Each string of a concert ukulele ends in a knot below the top, and a removable peg has to keep that knot aside so that it catches under the wood. The peg goes into a hole with a 3° taper, 4.8 mm wide at the bridge's face (the datum) and 4.25 at the hole's lower end, 10.5 mm down, sharing it with a nylon string of 0.6 to 0.9 mm that pulls 37.5 N towards the saddle. Players push it in with a thumb and pull it out with their fingers, without tools; it should carry a pale dot, a rod 1.8 mm thick and 1.5 long, in its head, and with four to an instrument 80,000 are needed a year.

Friction on the taper is all that holds this peg, so its shank has the hole's own 3°. It is 0.015 mm thicker than the hole at the same depth, which a thumb takes up by wedging it 0.3 mm past first touch.

Moulded diameters scatter. I therefore keep the 7 mm collar 1.5 mm clear of the bridge: a peg 0.01 mm slimmer only sits 0.2 deeper and still grips. The gap also gives a fingernail a hold, and the 6 mm ball above it gives fingers something to pull.

The shank reaches 17 mm down, 6.5 beyond the hole, to push the knot aside. Its last 2 mm narrow to a 2 mm tip that finds the hole.

A groove 1.2 mm wide runs up one side through the collar, with its floor 1 mm from the axis. Even at the hole's narrow end that leaves 1.1 mm for a 0.9 string.

The material is black ABS, moulded with the parting plane along the axis. A small core forms the 2 mm hole for the dot.

The part in CadQuery (millimetres):

```python
"""Bridge pin. z = 0 is the bridge's face; the groove for the string faces +y."""

import math
import cadquery as cq

DOT_HOLE = 2
DOT_L = 1.5
PIN_D, PIN_TAPER, PIN_L = 4.8, 3, 17  # 3 degree bridge pin: hole at the bridge's face, taper, shank
PIN_COLLAR, PIN_NECK, PIN_BALL, PIN_TIP = 7, 3.8, 6, 2
COLLAR_Z, NECK_Z, BALL_Z, PIN_H = (1.5, 2.3), 2.8, 5, 7.2  # over the bridge; the collar stays clear, so that a slim pin seats deeper
GROOVE_W, GROOVE_Y = 1.2, 1  # string groove and its floor from the pin's axis
PIN_TIGHT = 0.015  # a thumb wedges the pin 0.3 past its first touch


def pin_radius(depth):
    """Of a pin's hole, at that depth under the bridge's face."""
    return PIN_D / 2 - depth * math.tan(math.radians(PIN_TAPER / 2))


taper = [(pin_radius(-z) + PIN_TIGHT / 2, z) for z in (PIN_TIP - PIN_L, COLLAR_Z[0])]
shank = [(0, -PIN_L), (PIN_TIP / 2, -PIN_L), *taper, *[(PIN_COLLAR / 2, z) for z in COLLAR_Z], (PIN_NECK / 2, NECK_Z)]
groove = cq.Workplane("XY", origin=(0, GROOVE_Y, NECK_Z - 2 * PIN_L)).box(
    GROOVE_W, PIN_COLLAR, 2 * PIN_L, centered=(True, False, False)
)
pin = (
    cq.Workplane("XZ")
    .polyline(shank)
    .threePointArc((PIN_BALL / 2, BALL_Z), (PIN_NECK / 2, PIN_H))
    .lineTo(0, PIN_H)
    .close()
    .revolve(360, (0, 0, 0), (0, 1, 0))
    .cut(groove)
    .faces(">Z")
    .workplane()
    .hole(DOT_HOLE, DOT_L)
)

result = pin
```
